The window in the side of a robot's base needs a lid that also carries the backup cells, so that cells and lid come out together.

From the lower front corner of the base's flat side face, 106 mm long and 78 mm high:
- Window from (14, 13) to (88, 64) mm.
- M4 threads at (9, 9), (93, 9), (93, 69) and (9, 69).
- Inside the window a clamp holds two cells of 19 g each; its M3 nuts are at (26, 52) and (46, 52).
- A 1 mm rubber gasket lies between lid and face.
- Motor cables at 200 V run behind the lid, so it is earthed through its M4 screws.

The lid is taken off by hand whenever cells are changed. Indoors, IP40, 1,200 robots a year with one each.

The load is two small cells, so the lid only has to stay flat enough to press the gasket between four screws up to 84 mm apart. A 2 mm sheet of DC01 does that without ribs or a folded rim.

It is a flat blank with six holes, so I laser-cut it; a stamping tool has little to save at this volume. Tumbling takes off the burr before painting, since hands hold the edge. On the outside, a 9 mm circle round one M4 hole is masked from the paint: the gasket insulates, so the screw's 7.6 mm head must sit on bare steel there to earth the lid.

The outline is 103 x 75 mm with 4 mm corners. It stays 1 to 2 mm inside the face on every side, so small errors of the casting never leave the plate overhanging. Four 4.5 mm holes take the M4 screws. Two 3.4 mm holes let the clamp be screwed on from outside, so the cells are fixed to the lid before it goes on and leave with it.

The part in CadQuery (millimetres):

```python
"""Side plate, seen from outside: x runs to the robot's rear, y up, z outward from the gasket.

The lower front corner of the base's side face is at (36, 71), not at the origin.
"""

import cadquery as cq


def box(x0, x1, z0, z1):
    return [(x0, z0), (x1, z0), (x1, z1), (x0, z1)]


CLEAR = {3: 3.4, 4: 4.5, 5: 5.5, 6: 6.6, 8: 9}
BOX_FRONT = 36
BOX_REAR = 142
BOX_LOW = 71
BOX_TOP = 149
SIDE_SCREWS = box(45, 129, 80, 140)
CLAMP_SCREWS = [(62, 123), (82, 123)]
PLATE = 2
SIDE_OUTLINE = box(BOX_FRONT + 2, BOX_REAR - 1, BOX_LOW + 1.5, BOX_TOP - 1.5)
radius = 4
holes = [(SIDE_SCREWS, CLEAR[4]), (CLAMP_SCREWS, CLEAR[3])]

result = cq.Workplane("XY").polyline(SIDE_OUTLINE).close().extrude(PLATE).edges("|Z").fillet(radius)
for spots, d in holes:
    result = result.cut(cq.Workplane("XY").pushPoints(spots).circle(d / 2).extrude(PLATE))
```
